A robot vacuum backs into its dock and charges through two sprung contacts in the bay's curved wall. Radii are from the parked robot's centre, heights from the floor.

- Robot's plate: 12 wide, upright, face at radius 171.7, from 70 to 77 high. The robot may stop up to 0.5 deeper.
- Bay wall: radius 178 to 181.5, with an opening 11.4 wide from 68 to 79.5 high.
- Fixing: one 2.2 tapping screw at radius 180.6, down into a seat at height 95.5 on the wall's top edge. The seat lies in a pocket 8.3 wide, which keeps the leaf from turning.
- Behind the wall, radius 187 is free.
- Lead: 1.6 thick, soldered to the back of the leg at height 93.5.
- Carries up to 1.2 A at 24 V; pushes with at least 1 N, and still touches when the robot is 2 mm short.
- Several dockings a day for years, in dusty air.
- 120,000 a year.

Two millimetres of missing travel call for a soft spring, so the leaf is long and thin: strip 8 × 0.3, with a leg hanging behind the wall from radius 185. From its foot a step passes through the opening and ends in a pad against the robot's plate.

The leg leans 8° into the bay, which brings the pad 2.7 further in than an upright leg would, so docking bends it back by 3 mm. An upright leg would be bent by only 0.3 and push with 0.13 N, far below the 1 N needed. The first bend turns the strip by 98° and the second by 82°, which keeps the step level and the pad upright while the robot is away. Docking tips both by about 11°, so the pad touches the plate with its upper bend, 73 high. The leg's foot, at radius 182.3, still clears the wall by 0.8. The leg alone would push with 3 × 110,000 × 0.018/22.5³ × 3 = 1.6 N; the free end of the tail softens that to about 1.3 N. At the root this gives 1.3 × 22.5/0.12 = 244 MPa, and 285 with the robot 0.5 deeper, under half the yield stress of spring-hard phosphor bronze.

Constant width and three bends near a right angle, with inside radii of twice the thickness, suit a progressive die. Nickel plating keeps the touching face clean. One hole takes the screw.

CAD program (FreeCAD, mm):

```python
"""Contact leaf, as it stands when the robot is away. The robot's contact bends it back by 3, with 1.3 N: 2.7 of that comes from the 8 degrees that its leg leans into the bay.
With the robot 0.5 deeper it bears half of its yield stress."""

import math
import FreeCAD as App
import Part
from FreeCAD import Vector

SMALL_CLEAR_D = 2.6
BODY_R = 172
CONTACT_R = BODY_R - 0.3
CONTACT_Z = (70, 77)
BAY_TOP = 95
LEAF = (8, 0.3)  # width, thickness
LEAF_SEAT = BAY_TOP + 0.5
LEAF_SCREW_R, LEAF_TAIL, LEAF_LEG_R = 180.6, 2.6, 185
LEAF_STEP = CONTACT_Z[1] - 0.8
LEAF_FOOT = CONTACT_Z[0] + 0.5
LEAF_TIP = CONTACT_R - 0.3  # where an upright leg would hold the pad
LEAF_FREE = 8  # degrees that its leg leans into the bay when the robot is away


def outline(corners, y):
    """A closed wire through corners (z, x) or (z, x, radius), in the plane at y."""
    spots, runs = [Vector(c[1], y, c[0]) for c in corners], []
    for k, corner in enumerate(corners):
        spot = spots[k]
        if len(corner) > 2:
            r = corner[2]
            a = (spots[k - 1] - spot).normalize()
            b = (spots[(k + 1) % len(spots)] - spot).normalize()
            half = a.getAngle(b) / 2
            reach = r / math.tan(half)
            middle = (a + b).normalize() * (r / math.sin(half) - r)
            runs.append((spot + a * reach, spot + middle, spot + b * reach))
        else:
            runs.append((spot,))
    edges = []
    for run, following in zip(runs, runs[1:] + runs[:1]):
        if len(run) > 1:
            edges.append(Part.Arc(*run).toShape())
        edges.append(Part.LineSegment(run[-1], following[0]).toShape())
    return Part.Wire(edges)


def lean(height, draft):
    return abs(height) * math.tan(math.radians(draft))


(w, t), tail, leg = LEAF, LEAF_SCREW_R - LEAF_TAIL, LEAF_LEG_R
further_in = lean(LEAF_SEAT - LEAF_STEP, LEAF_FREE)
foot, tip = leg - further_in, LEAF_TIP - further_in
# The corners of the leg's back, which keep the strip's thickness even along the lean
back_top, back_foot = leg + lean(t, 45 + LEAF_FREE / 2), foot + lean(t, 45 - LEAF_FREE / 2)
profile = outline([(LEAF_SEAT, tail), (LEAF_SEAT + t, tail), (LEAF_SEAT + t, back_top, 3 * t), (LEAF_STEP - t, back_foot, 3 * t),
                   (LEAF_STEP - t, tip + t, 2 * t), (LEAF_FOOT, tip + t), (LEAF_FOOT, tip), (LEAF_STEP, tip, 3 * t),
                   (LEAF_STEP, foot, 2 * t), (LEAF_SEAT, leg, 2 * t)], -w / 2)
leaf = Part.Face(profile).extrude(Vector(0, w, 0))
leaf = leaf.cut(Part.makeCylinder(SMALL_CLEAR_D / 2, 2, Vector(LEAF_SCREW_R, 0, LEAF_SEAT - 1)))

result = leaf
Part.show(result)
```
